- Iron body of an electromagnet that serves as one foot of a portable marking head and grips steel plate.
- Datum: the middle of the gripping face; z up, y to the rear.
- Coil: 750 turns at 0.48 A on a bobbin whose section is 7.4 wide and 14.5 high. It goes in from below round a pole, with 0.3 play each side, under at least 2 mm of resin.
- Above: a 3 mm plate held by two M6 x 16 screws at y = ±25, on 1.6 mm washers.
- Lead: 4 mm, leaving upward at y = 41 through a bush for a 7 mm hole.
- Room: a moving stylus passes 20.5 mm from the middle on the inner side, and its collar crosses the inner edge 35 mm up.
- Load: up to 85 N upward, partly in rapid pulses; the foot must not creep.
- Oil and grinding dust on the steel. 800 a year.

Pull comes from pole area and a closed iron path, so the body is one block of mild steel, 40 x 100 x 33 mm. That stays 0.5 mm clear of the stylus and 2 mm below its collar.

A channel 8 mm wide and 17 mm deep is milled round a centre pole of 12 x 74 mm. It takes the bobbin and leaves 2.5 mm for resin. The pole has 880 mm²; at 1.2 T that is about 500 N on clean thick plate, to be tested, against 85 N needed. The walls outside the channel have about 1,580 mm², so they carry the returning flux at a lower density.

The M6 threads are 13 mm deep and lie above the pole, where the drill cannot break into the channel. The 7 mm lead hole opens into the channel's rear end. The gripping face is ground flat, because any gap costs pull, and the body is zinc plated.

The model, in FreeCAD:

```python
"""Magnet body."""

import FreeCAD as App
import Part
from FreeCAD import Vector

SIDES = (-1, 1)
PITCH = {3: 0.5, 4: 0.7, 5: 0.8, 6: 1}
EDGE = 0.3  # broken edges and lead-ins
FOOT_W = 40
FOOT_L = 100
FOOT_H = 33
FOOT_SCREW_Y, FOOT_TAP, LEAD_Y, LEAD_HOLE = 25, 13, 41, 7
POLE_W, POLE_L, POLE_R, CHANNEL, CHANNEL_H = 12, 74, 3, 8, 17


def blind_tap(d, deep):
    """A tapped hole downward from z = 0, drilled three pitches deeper."""
    core, floor = (d - PITCH[d]) / 2, -deep - 3 * PITCH[d]
    thread = Part.makeCylinder(d / 2, deep, Vector(0, 0, -deep))
    drill = Part.makeCylinder(core, -deep - floor, Vector(0, 0, floor))
    return thread.fuse(drill)


def channel_outline(offset):
    """Width, length and corner radius at offset from the centre pole."""
    return POLE_W + 2 * offset, POLE_L + 2 * offset, POLE_R + offset


def rounded_block(width, length, radius, low, high):
    block = Part.makeBox(width, length, high - low, Vector(-width / 2, -length / 2, low))
    uprights = [e for e in block.Edges if e.BoundBox.ZLength > (high - low) / 2]
    return block.makeFillet(radius, uprights)


def coil_band(inner, outer, low, high):
    band = rounded_block(*channel_outline(outer), low, high)
    return band.cut(rounded_block(*channel_outline(inner), low, high))


body = Part.makeBox(FOOT_W, FOOT_L, FOOT_H, Vector(-FOOT_W / 2, -FOOT_L / 2, 0))
body = body.makeChamfer(EDGE, [e for e in body.Edges if e.BoundBox.ZLength < FOOT_H / 2])
body = body.cut(coil_band(0, CHANNEL, 0, CHANNEL_H))
for s in SIDES:
    body = body.cut(blind_tap(6, FOOT_TAP).translated(Vector(0, s * FOOT_SCREW_Y, FOOT_H)))
body = body.cut(Part.makeCylinder(LEAD_HOLE / 2, FOOT_H, Vector(0, LEAD_Y, 0)))

result = body.removeSplitter()
Part.show(result)
```
